When a warehouse robot docks, a sprung brush slides onto this part and charges the battery.

- Current: up to 30 A at 48 V, taken off at the back through one of two M5 brass countersunk screws, 40 mm apart on a horizontal line.
- The brush arrives with some sideways error and wipes across the face, so nothing may stand out of it.
- An insulating block behind holds it; room there is 70 × 30 mm.
- A second bar lies with its centre 52 mm above or below, and needs a wide gap.
- The face must stay clean and conductive in warehouse air for years.
- 400 a year.

Copper is the plain choice for a contact that must stay cool. I laser-cut it from 4.76 mm sheet as a rectangle of 58 × 22 mm, long in the direction in which the brush may miss. Two of them at 52 mm leave 30 mm between the poles.

The thickness comes from the screws. An M5 countersunk head needs a cone 2.9 mm deep to lie flush, and 1.9 mm of straight hole remains under it for the clamping force. Through the countersink about 70 mm² of copper is left, so 30 A is only 0.4 A/mm².

The corners have a 2 mm radius, and tumbling takes the burr off the edges that the brush crosses. A 10 µm nickel plate keeps the face from tarnishing.

The model, in build123d:

```python
"""Contact bar."""

from build123d import *

CLEAR = {3: 3.4, 4: 4.5, 5: 5.5, 6: 6.6, 8: 9, 10: 11}  # ISO 273 medium
SINK = 2.24  # ISO 10642 head, in diameters
BAR_W = 58
BAR_H = 22
BAR_T = 4.76
BAR_SCREW_X = 20
HIGH = (Align.CENTER, Align.CENTER, Align.MAX)


def hole(d, depth):
    """A hole from each current place down its z."""
    Cylinder(d / 2, depth, align=HIGH, mode=Mode.SUBTRACT)


def countersunk(d, depth):
    hole(CLEAR[d], depth)
    Cone(CLEAR[d] / 2, SINK * d / 2, (SINK * d - CLEAR[d]) / 2, align=HIGH, mode=Mode.SUBTRACT)


with BuildPart() as bar:
    with BuildSketch():
        RectangleRounded(BAR_W, BAR_H, 2)
    extrude(amount=BAR_T)
    with Locations((-BAR_SCREW_X, 0, BAR_T), (BAR_SCREW_X, 0, BAR_T)):
        countersunk(5, BAR_T)

result = bar.part
```
